- Sheet of a six-pole rotor core, 190 mm long, built from 380 sheets; 152,000 are needed a year.
- Shaft: Ø50.06, with a groove 8.2 wide whose floor is 22.2 from the axis. The core passes 140 Nm to it.
- Magnet tiles are glued on the outside: inner radius 50, 50° wide, six round the circle, the first centred 30° from the groove in the middle row. The 25 rows along the core are staggered evenly, up to 4.8° to each side. They bring in 0.8 T.
- Top speed 4500 rpm. The axis starts and stops often, so low inertia counts.
- The stator's sheets, stamped in the same number, each leave a disc of 110 mm over.

The leftover stator disc is 110 mm and this sheet needs 100, so it is stamped from the same strip of M400-50A, 0.5 thick, at no extra material.

The 50 mm bore grips the shaft by 0.06. A tab 8 wide and 2.5 high runs in the shaft's groove; it lines the sheets up and backs the grip. Shared over 380 sheets, 140 Nm is only 0.37 Nm each.

Six 16 mm holes at radius 37 lie under the pole middles, where the flux parts to both sides and little crosses. In the end rows the poles sit 4.8° off the holes, so the flux of 4.2 mm of magnet passes through the 9 mm of iron beside each hole: 0.8 x 4.2 / 9 = 0.4 T, which is still little. Between poles the full 25 mm of depth remains: 0.8 x 44 / 2 / 25 = 0.7 T. The holes take out 6 x 201 mm² x 190 mm, about 1.75 kg, and 0.0025 kg·m² of inertia. They leave 5 mm of iron under the magnets and 4 mm round the shaft.

CAD program (OpenSCAD, mm):

```openscad
// Rotor lamination.

$fn = 192;

lamination_t = 0.5;
poles = 6;
core_d = 100;
core_bore = 50;
core_hole_d = 16;
core_hole_r = 37;
tab_w = 8;
tab_h = 2.5;
tab_r = 0.5;

module rounded_rectangle(size, r) {
    offset(r = r)
        square([size[0] - 2 * r, size[1] - 2 * r], center = true);
}

module lamination() {
    linear_extrude(height = lamination_t)
        difference() {
            union() {
                difference() {
                    circle(d = core_d);
                    circle(d = core_bore);
                }
                translate([core_bore / 2, 0])
                    rounded_rectangle([2 * tab_h, tab_w], tab_r);
            }
            // under the middle of each pole, where little flux runs
            for (i = [0 : poles - 1])
                rotate(180 / poles + i * 360 / poles)
                    translate([core_hole_r, 0])
                        circle(d = core_hole_d);
        }
}

lamination();
```
